Tub of a robot vacuum's lift-out dust bin. Datum: chassis floor, middle of the bin.

- Floor: a 3 mm high kerb, 114.1 × 47.1 mm inside.
- Well: 125.4 × 54.8 mm at height 61, closing by 2° per side downward. Side slots, 3.4 mm wide, 14 mm behind the middle, reach 66.7 mm out and start at height 36.
- Duct faces, front and rear: 58.9 mm apart at height 51, closing likewise. Each carries 4 mm foam, 4 mm wide, to be squeezed to 3 mm, round a window: front 52 × 12 mm from height 23, rear 84 × 15 mm from 27.5.
- Filter: 106.8 × 30 mm, a wedge 10.5 mm thick below and 11.9 above, centred at height 34 before the rear window, on a gasket squeezed to 1.4 mm.
- Lid: seals at height 51; two side barbs, 118.8 mm apart, hook 2 mm lower.

It holds 0.1 kg of dust under 3 kPa suction. Owners must see the filling and cannot insert it backwards. 100,000 yearly.

Owners want to see the dust and will drop the bin now and then, so it is clear polycarbonate, injection moulded in a polished tool. Two slides form the windows.

The tub measures 117 × 50 mm at the rim, with 2.4 mm walls that lean in by 2° like the duct faces. That leaves 4.45 mm to each duct face. Round each window a land stands 1.45 mm proud and squeezes the foam to 3 mm. Because everything leans, the lands meet the foam only in the last 22 mm of the stroke in front and the last 24 mm behind. From there they do rub over it, with a squeeze that starts at 0.2 to 0.3 mm and grows to 1 mm; a ramp below each land eases them in.

Two keys, 2 mm thick, stand out to 66 mm on each side, 14 mm behind the middle. Turned round, they miss their slots and the bin stays high.

Inside, upright ribs hold the filter's ends against its gasket, and lower ribs carry it 19 mm above the chassis floor, which leaves room for grit beneath. A flange, 2 mm thick and 1.7 mm proud, gives the lid's barbs 0.8 mm to hook under.

The part in build123d (millimetres):

```python
"""Dust bin. The chassis floor lies at z = 13 and the middle of the bin at x = 0, y = 47; its front faces -y."""

from math import radians, tan
from build123d import *

WALL = 2
FLOOR = 3
DRAFT = 1
RIB_DRAFT = 0.6
CORNER_R = 0.8
BODY_R = 150
BELLY_Z = 10
BELLY_TOP = BELLY_Z + FLOOR
BIN_X = 58.5
BIN_Y = (22, 72)
BIN_TOP = 64
BIN_WALL = 2.4
BIN_DRAFT = 2
BIN_FLANGE = 1.7
BIN_CORNER = 4.2
INLET_X, INLET_Z, OUTLET_X, OUTLET_Z = 26, (36, 48), 42, (40.5, 55.5)
GASKET_W = 4
GASKET_LAND = 1.45
BIN_KEY_X, BIN_KEY_Y, BIN_KEY_Z, BIN_KEY_T = 66, 61, 50, 2
FILTER_X = 53.4
FILTER_Z = (32, 62)
FILTER_T = 10.5
FILTER_GAP = 1.4


def bin_y(end, z, inset=0):
    """The bin's front (0) or rear (1) wall at a height."""
    return BIN_Y[end] + (1 - 2 * end) * (inset + (BIN_TOP - z) * tan(radians(BIN_DRAFT)))


SIDEWAYS = Plane.YZ.location
CUT = Mode.SUBTRACT


def outline(*corners):
    """A sketch through corners (x, y), or (x, y, radius) where they are rounded."""
    face = Face(Wire.make_polygon([c[:2] for c in corners]))
    for x, y, r in (c for c in corners if len(c) > 2 and c[2]):
        face = face.fillet_2d(r, [face.vertices().sort_by_distance((x, y, 0))[0]])
    return face


def oblong(x0, x1, y0, y1, r=0):
    return outline((x0, y0, r), (x1, y0, r), (x1, y1, r), (x0, y1, r))


def prism(sketch, z0, z1, taper=0):
    """A sketch extruded from z0, where it has its size, to z1; its sides lean in by the taper."""
    solid = Solid.extrude(sketch.moved(Location((0, 0, z0))), (0, 0, z1 - z0))
    if not taper:
        return solid
    sides = [f for f in solid.faces() if abs(f.normal_at().Z) < 0.01]
    return solid.draft(sides, Plane((0, 0, z0), z_dir=(0, 0, z1 - z0)), taper)


def block(x0, x1, y0, y1, z0, z1, r=0, taper=0):
    return prism(oblong(*sorted((x0, x1)), *sorted((y0, y1)), r), z0, z1, taper)


def inside_corners(part, where=lambda point: True, longer=2, of_room=False):
    """The edges at which two faces over 1 wide meet in a sharp inside corner of a piece, or of the room that is cut from it. where picks them by their middles."""
    sides, found = {}, []
    for face in part.faces():
        if 2 * face.area > sum(edge.length for edge in face.edges()):
            for edge in face.edges():
                sides.setdefault(edge, []).append(face)
    for edge, faces in sides.items():
        if len(faces) == 2 and edge.length > longer and where(edge @ 0.5):
            near, far = (face.normal_at(edge @ 0.5) for face in faces)
            if near.cross(edge % 0.5).dot(-far if of_room else far) > 0.6:
                found.append(edge)
    return found


def twins(*shapes):
    """The shapes, and their mirror images on the right side."""
    return [*shapes, *(shape.mirror(Plane.YZ) for shape in shapes)]


def air_port(end, inset=0):
    """The window in the bin's front (0) or rear (1) wall, or in the wall that faces it."""
    x, z = ((INLET_X, INLET_Z), (OUTLET_X, OUTLET_Z))[end]
    return block(-x, x, bin_y(end, z[0], inset) - 3.5, bin_y(end, z[0], inset) + 3.5, *z)


def bin_outline(grow=0):
    return oblong(-BIN_X - grow, BIN_X + grow, BIN_Y[0] - grow, BIN_Y[1] + grow, BIN_CORNER + grow)


def gasket_land(end, x, z):
    """A raised face round a port. Its ramp eases it onto the gasket, over which it slides for the last 22 to 24 mm of the stroke."""
    half, foot, top = x + GASKET_W + 1, z - GASKET_W - 1, BIN_TOP - 1
    section = outline(*((bin_y(end, z, inset), z) for z, inset in ((foot - 4, 0.3), (foot, -GASKET_LAND), (top, -GASKET_LAND), (top, 0.3))))
    return SIDEWAYS * prism(section, -BIN_X, BIN_X) & block(-half, half, 0, BODY_R, foot - 4, top, taper=-DRAFT)


floor, rail = BELLY_TOP + BIN_WALL, bin_y(1, FILTER_Z[0], BIN_WALL) - FILTER_GAP - FILTER_T - 0.05
with BuildPart() as tub:
    add([prism(bin_outline(), BIN_TOP, BELLY_TOP, BIN_DRAFT), prism(bin_outline(BIN_FLANGE), BIN_TOP - WALL, BIN_TOP)])
    add([gasket_land(0, INLET_X, INLET_Z[0]), gasket_land(1, OUTLET_X, OUTLET_Z[0])])
    add(twins(block(BIN_X - 1.5, BIN_KEY_X, BIN_KEY_Y - BIN_KEY_T / 2, BIN_KEY_Y + BIN_KEY_T / 2, BIN_TOP - WALL / 2, BIN_KEY_Z, taper=DRAFT)))  # back to front, they stop it 24 high
    ribs = twins(block(FILTER_X - 5, BIN_X, rail - 1.8, rail, FILTER_Z[0], floor - 1, taper=-RIB_DRAFT),
                 block(FILTER_X - 5, BIN_X, rail - 1.8, rail, FILTER_Z[0], FILTER_Z[1] - 14, taper=RIB_DRAFT),
                 block(FILTER_X + 0.1, BIN_X, rail + 3, rail + 4.5, FILTER_Z[0] + 10, floor - 1, taper=-RIB_DRAFT),
                 block(29.4, 30.6, rail + 1, BIN_Y[1], FILTER_Z[0] - 0.05, floor - 1, taper=-RIB_DRAFT))  # rails and shelf for the filter
    room = block(BIN_WALL - BIN_X, BIN_X - BIN_WALL, BIN_Y[0] + BIN_WALL, BIN_Y[1] - BIN_WALL, BIN_TOP, floor, taper=BIN_DRAFT)
    add(room.fillet(BIN_CORNER - BIN_WALL, [edge for edge in room.edges() if (edge % 0.5).Z]) - ribs, mode=CUT)
    fillet([*inside_corners(tub.part, lambda p: p.Z < BIN_TOP - WALL - 1), *tub.edges().group_by(Axis.Z)[0]], CORNER_R)
    add([air_port(0), air_port(1)], mode=CUT)

result = tub.part
```
